- The fingers squeeze this moving handle of surgical locking pliers; it drives a toggle that shuts the jaw.
- Datum: its pin in the jaw; x toward the tail, y away from the fixed handle, z from mid-plane.
- Two 6 mm sleeves, at (0, 0) for the jaw and (16.5, −10.8) for the link. Heads: 7 mm, countersunk, at z = 6; feet at z = −5, with 5 mm rivet heads beyond.
- Jaw and link are 7 mm thick. From locked to open, the jaw swings from −96° to −173° about its pin (up to 29° further when the tool is set wider), the link from −32° to −104°.
- Release lever: 7 mm thick, on a 3.5 mm pin at (42, −9.5), reaching x = 143. The pin's head is 4.5 mm, countersunk, at z = 6; below z = −3.6 it thins to a 2.5 mm tail, which is riveted.
- Stops needed: for the link's nose at (13.4, −3.5), for the lever's toe at y = −3.5, x 31 to 34, and for its tail at y = 0.3.
- Each sleeve carries up to 5.2 kN.
- Must flush and brush clean; steam at 134 °C.
- 400 a year.

The sleeves fix a thickness of 12 mm. One channel, 7.15 mm wide, takes jaw, link and lever and leaves two cheeks of 2.4 mm. The piece is milled from flat 420 stainless bar and hardened to 48 HRC, because sleeves and stops bear on it.

The front is deep, to surround the link's pin 10.8 mm below the jaw's. It then narrows to a slim tail with three finger hollows, 159 mm long in all, so that it reaches past the lever's end.

Since the jaw swings forward to −173° and beyond, the channel is open at the front. It is also open at the tail, and three slots run through the back so that water and a brush get in. Between the slots stand two bridges, about 3 mm wide, whose undersides at y = −3.5 are the stops for the link's nose and the lever's toe. The tail's floor at y = 0.3 stops the lever. Outer edges are rounded to 2 mm for gloves.

The part in CadQuery (millimetres):

```python
"""Handle."""

import math

import cadquery as cq

THICK, BLADE = 12, 7  # body and handle; noses, jaw, link and lever
CHANNEL, FLOOR_R = BLADE + 0.15, 0.5  # its corners are round where nothing bears on the floor
SCALLOP_PITCH, SCALLOP_R, CREST_R = 21, 19, 6
PIVOT_D = 6
SMALL_D = 3.5
TAIL_STEP = 1
PIN_PLAY = 0.04
SINK = 0.5
RIVET_D = PIVOT_D - TAIL_STEP
RIVET_HEAD = 0.8
SHOULDER = {PIVOT_D: 5, SMALL_D: CHANNEL / 2, RIVET_D: RIVET_HEAD - THICK / 2}
CRANK = 29
HANDLE_FRONT, HANDLE_END, HANDLE_BACK, HANDLE_EDGE_R = -7, 152, 6.5, 2
HANDLE = [(86.5, HANDLE_BACK, CREST_R), (HANDLE_FRONT, HANDLE_BACK, 4.5), (HANDLE_FRONT, -3, 6), (13, -16.5, 9), (90, -9.3, 25),
          (101, -2.6, 15), (HANDLE_END, -1.6, 3), (HANDLE_END, 6.4, 3)]
HANDLE_GRIP = (98.5, 2.4, 6.6)
FLOOR, TAIL_FLOOR, THROUGH = -3.5, 0.3, HANDLE_BACK + 0.2
HANDLE_CHANNEL = [(-11, 105, FLOOR, 0), (-11, 11.5, THROUGH, 0), (15, 31, THROUGH, 0), (34, 86, THROUGH, 0),
                  (76, HANDLE_END + 4, TAIL_FLOOR, 0), (76, 138, 2.4, FLOOR_R)]
TOGGLE_PIN, LEVER_PIN = (16.5, -10.8), (42, -9.5)


def rounded(plane, corners):
    """Closed outline on the workplane, each corner (x, y, radius) rounded."""
    points = [cq.Vector(x, y) for x, y, _ in corners]
    for i, (_, _, r) in enumerate(corners):
        p = points[i]
        back = (points[i - 1] - p).normalized()
        ahead = (points[(i + 1) % len(points)] - p).normalized()
        half = back.getAngle(ahead) / 2
        start = p + back * (r / math.tan(half))
        middle = p + (back + ahead).normalized() * (r / math.sin(half) - r)
        end = p + ahead * (r / math.tan(half))
        plane = plane.lineTo(start.x, start.y) if i else plane.moveTo(start.x, start.y)
        plane = plane.threePointArc((middle.x, middle.y), (end.x, end.y))
    return plane.close()


def scallops(x, hollow, crest):
    """Corners of three finger hollows and of the two crests between them."""
    return [(x + i * SCALLOP_PITCH / 2, *((crest, CREST_R) if i % 2 else (hollow, SCALLOP_R))) for i in range(5)]


def channel(steps, side):
    """Round-ended steps, milled from the +y or the -y side."""
    cut = None
    for start, end, floor, corner in steps:
        step = (
            cq.Workplane("XZ", origin=((start + end) / 2, floor, 0))
            .slot2D(end - start, CHANNEL)
            .extrude(-side * CRANK)
        )
        if corner:
            step = step.faces(">Y" if side < 0 else "<Y").edges().fillet(corner)
        cut = cut.union(step) if cut else step
    return cut


def make_pin(d, length=THICK, step=TAIL_STEP, play=PIN_PLAY):
    """A pin as riveted, head upward; with no play, its hole."""
    r, tail, end = (d - play) / 2, (d - step - play) / 2, length / 2
    sink = SINK + play / 2
    shoulder = [(tail, -SHOULDER[d]), (r, -SHOULDER[d])] if step else []
    return (
        cq.Workplane("XZ")
        .polyline([(0, -end), (tail + sink, -end), (tail, sink - end), *shoulder, (r, end - sink), (r + sink, end), (0, end)])
        .close()
        .revolve(360, (0, 0, 0), (0, 1, 0))
    )


handle = (
    rounded(cq.Workplane("XY", origin=(0, 0, -THICK / 2)), HANDLE + scallops(*HANDLE_GRIP)[::-1])
    .extrude(THICK)
    .faces("|Z")
    .edges()
    .fillet(HANDLE_EDGE_R)
    .cut(channel(HANDLE_CHANNEL, -1))
    .cut(make_pin(PIVOT_D, play=0))
    .cut(make_pin(PIVOT_D, play=0).translate((*TOGGLE_PIN, 0)))
    .cut(make_pin(SMALL_D, play=0).translate((*LEVER_PIN, 0)))
)

result = handle
```
